Where two links of a robot arm meet, 24 countersunk screw heads lie sunk in a step round a cast socket, and this part hides them so that sleeves and dust don't catch. The step is 191.4 mm in diameter and 20 mm wide, open toward the socket's mouth, beside a barrel of 193 mm; the next link turns 1 mm beyond the mouth. It carries no load, but fitters must take it off and put it back by hand when they change a joint, without dismantling the arm. We need 240 a year.

A closed ring could only go on over the end of the arm, so this is a split one: a strip rolled to 193 mm outside, with a 1 mm gap at its ends. A fitter springs it open and lays it round the seam.

The strip is 0.76 mm thick in a step 0.8 mm deep. That leaves 0.04 mm for a thin adhesive film and brings the outside flush with the barrel. It is 19.4 mm wide, 0.3 mm short of each edge of the step, so it can't stand out past the mouth toward the turning link.

5052-H32 is quarter-hard: it takes the roll without cracking and springs back after being opened. It doesn't rust where paint chips at the cut edges. The strip needs no tool of its own.

The model, in build123d:

```python
"""Base seam band."""

import math
from dataclasses import dataclass
from functools import cache
from build123d import *

KEY_BACK = 4
BAND_STEP, BAND_SHEET, BAND_GAP, BAND_EDGE, HEAD_SINK = 0.8, 0.76, 1, 0.3, 0.3
X = Vector(1, 0, 0)
Z = Vector(0, 0, 1)


def frame(origin, z_dir, x_dir):
    return Location(Plane(origin, x_dir=x_dir, z_dir=z_dir))


@dataclass(frozen=True)
class Socket:
    """Where two links meet: a spigot in a bore, a key pin that lets it in one way only, radial countersunk screws, and a flush band over their heads.
     The mouth lies on z = 0 and looks along +z."""

    name: str
    outside: float
    bore: float
    depth: float
    spigot_wall: float
    size: int
    length: float
    count: int

    @property
    def step(self):
        return self.outside - 2 * BAND_STEP

    @property
    def angles(self):
        return [(k + 0.5) * 360 / self.count for k in range(self.count)]

    def radial(self, diameter):
        return [Rot(0, 0, a) * Pos(diameter / 2, 0, -self.depth / 2) * Rot(0, 90, 0) for a in self.angles]

    @property
    def places(self):
        return self.radial(self.step - 2 * HEAD_SINK)

    @property
    def key(self):
        return frame((self.step / 2, 0, KEY_BACK - self.depth), X, Z)


BASE_SOCKET = Socket("Base", outside=193, bore=174, depth=20, spigot_wall=10, size=6, length=20, count=24)


def half_section(*points):
    """The half section of a round piece through (diameter, z); a third number breaks that corner, or rounds it if negative."""
    with BuildSketch(Plane.XZ) as section:
        with BuildLine():
            Polyline(*[(d / 2, z) for d, z, *_ in points], close=True)
        make_face()
        for d, z, *edge in points:
            if edge and edge[0]:
                corner = section.vertices().sort_by_distance((d / 2, z, 0))[0]
                if edge[0] > 0:
                    chamfer(corner, edge[0])
                else:
                    fillet(corner, -edge[0])
    return section.sketch


def ring_section(inside, outside, z, height, edge=0):
    return half_section((inside, z, edge), (outside, z, edge), (outside, z + height, edge), (inside, z + height, edge))


def band_angle(s):
    return 360 - math.degrees(BAND_GAP / (s.outside / 2))


@cache
def make_band(s):
    with BuildPart() as band:
        revolve(ring_section(s.outside - 2 * BAND_SHEET, s.outside, BAND_EDGE - s.depth, s.depth - 2 * BAND_EDGE), revolution_arc=band_angle(s))
    return band.part


result = make_band(BASE_SOCKET)
```
